Four of these hold an air cylinder together, so we need 40,000 a year. Each pulls two end caps against a barrel 88 mm long.

Measure outward from each end of the barrel. The cap has a 6.3 mm hole, 4.5 mm long; on it stands an M6 nut, 21 mm long. The customer's mounting screw enters the same nut from outside and may reach down to 12.5 mm from the barrel's end, so your part must never pass that point. Each nut needs at least 6 mm of thread on it, even if the part has been screwed further into one nut than into the other.

The nuts are tightened to 5.8 kN. The aluminium body grows more than steel does, which raises the pull to about 7.1 kN at 70 °C. The barrel's outside is 27.5 mm from its axis, and your part's axis is at 33.2 mm. Factory air, some damp.

The length is 88 + 2 x 11.5 = 111 mm, which puts 7 mm of each end inside its nut.

At 40,000 a year, rolling beats cutting. Cold-drawn C45 wire of 5.3 mm is cut and pointed on a header, and M6 is rolled on both ends, so no metal is removed and the shank needs no work. Zinc plating protects it; the thread is sized to be 6g once plated.

The weakest section is the thread, with 20.1 mm²: 7100 / 20.1 = 353 MPa hot, where cold-drawn C45 yields at over 500.

Each thread is only 8 mm long. The 5.3 mm shank won't enter an M6 nut, so no nut can take more than 8 mm, and no end can pass 4.5 + 8 = 12.5 mm. The two nuts hold 14 mm between them, which leaves the other at least 6. The shank clears the barrel by about 3 mm.

The model, in CadQuery:

```python
"""Tie rod, along z. z = 0 is its middle, so the barrel's ends lie at z = 44 and z = -44."""

import cadquery as cq

STROKE = 50
BARREL_L = 38 + STROKE
LEAD_IN = 0.5
CAP_T = 27.5
MOUNT_DEPTH = 16
TIE_D = 6
TIE_WIRE_D = 5.3
TIE_THREAD_L = 8
TIE_L = BARREL_L + 2 * (CAP_T - MOUNT_DEPTH)

end = TIE_L / 2
waist = cq.Workplane("XY").circle(TIE_D).circle(TIE_WIRE_D / 2).extrude(end - TIE_THREAD_L, both=True)
rod = (
    cq.Workplane("XY")
    .circle(TIE_D / 2)
    .extrude(end, both=True)
    .faces("<Z or >Z")
    .edges()
    .chamfer(LEAD_IN)
    .cut(waist)
)

result = rod
```
